Two of these, one below and one above, hold a 3.6 kg battery in the back of a running robot, which makes 200 a year. Measured from the waist's vertical axis, the pack reaches from 24 to 104 mm behind it and is 169 mm wide, a bulkhead's rear face stands 24 mm behind, and side plates stand 85 mm to each side with M3 screws 42 and 80 mm behind the axis; the pack's plugs rise through the upper one 88 mm behind, at 2 mm to the left and 21 and 37 mm to the right. A door closes against the rear edges, 115 mm behind the axis, with M3 screws 44 mm to each side, and when the robot falls on its back these edges, not the pack, must take the blow.

A fall pushes the shelf in its own plane, where a plate is strongest. I cut it by laser from 6.35 mm 6061. Its rear edge lies 115 mm behind the axis, 11 mm beyond the pack.

The thickness also serves the screws, which enter the edges: an M3 thread leaves 1.7 mm of metal on each side. The rear corners are rounded to 33 mm. That curve ends 82 mm behind the axis, so the side screw at 80 mm still enters a straight edge. The front edge stops 2 mm short of the bulkhead.

An opening of 25 x 60 mm lets all three plugs through. A second one lies beside it, and three more in front lighten the plate. Both levels use the same piece, so the lower shelf has the plug opening too. The edge holes are drilled and tapped in a jig.

The model, in FreeCAD:

```python
"""Battery shelf."""

import FreeCAD as App
import Part
from FreeCAD import Vector

X = Vector(1, 0, 0)
Y = Vector(0, 1, 0)

PITCH = {3: 0.5}  # ISO 261 coarse
TAP_DRILL = {3: 2.5}

PLATE = 6.35
FRAME_Y = 85  # inside of the side plates
SHELF_Z = 84  # underside
SHELF_X = (-115, -26)


def block(x, y):
    return Part.makeBox(x[1] - x[0], y[1] - y[0], PLATE, Vector(x[0], y[0], SHELF_Z))


def upright_edges(shape):
    return [e for e in shape.Edges if e.BoundBox.ZLength > PLATE / 2]


def rectangle(x, y, r):
    box = block(x, y)
    return box.makeFillet(r, upright_edges(box))


def round_backed(x, half, r):
    plate = block(x, (-half, half))
    for at, radius in ((x[0], r), (x[1], 4)):
        corners = [e for e in upright_edges(plate) if abs(e.CenterOfMass.x - at) < 0.001]
        plate = plate.makeFillet(radius, corners)
    return plate


def tap(d, length, grip, way, point):
    """A blind tapped hole with room for the tap, entered at the point; way is toward the screw's head."""
    full = length + 2 * PITCH[d] - grip
    thread = Part.makeCylinder(d / 2, full, point, way * -1)
    drill = Part.makeCylinder(TAP_DRILL[d] / 2, full + 2 * PITCH[d], point, way * -1)
    return thread.fuse(drill)


z = SHELF_Z
shelf = round_backed(SHELF_X, FRAME_Y, 33)

cutters = [
    rectangle((-101, -76), (-44, 16), 5),  # for the battery's plugs
    rectangle((-101, -76), (24, 56), 8),
]
for y in ((-68, -24), (-16, 16), (24, 68)):
    cutters.append(rectangle((-69, -35), y, 8))

# Frame screws, left and right
for x in (-80, -42):
    for side in (1, -1):
        cutters.append(tap(3, 12, PLATE, Y * side, Vector(x, side * FRAME_Y, z + PLATE / 2)))

# Door screws
for y in (-44, 44):
    cutters.append(tap(3, 8, 2.5, X * -1, Vector(SHELF_X[0], y, z + PLATE / 2)))

for cutter in cutters:
    shelf = shelf.cut(cutter)

result = shelf.removeSplitter()
Part.show(result)
```
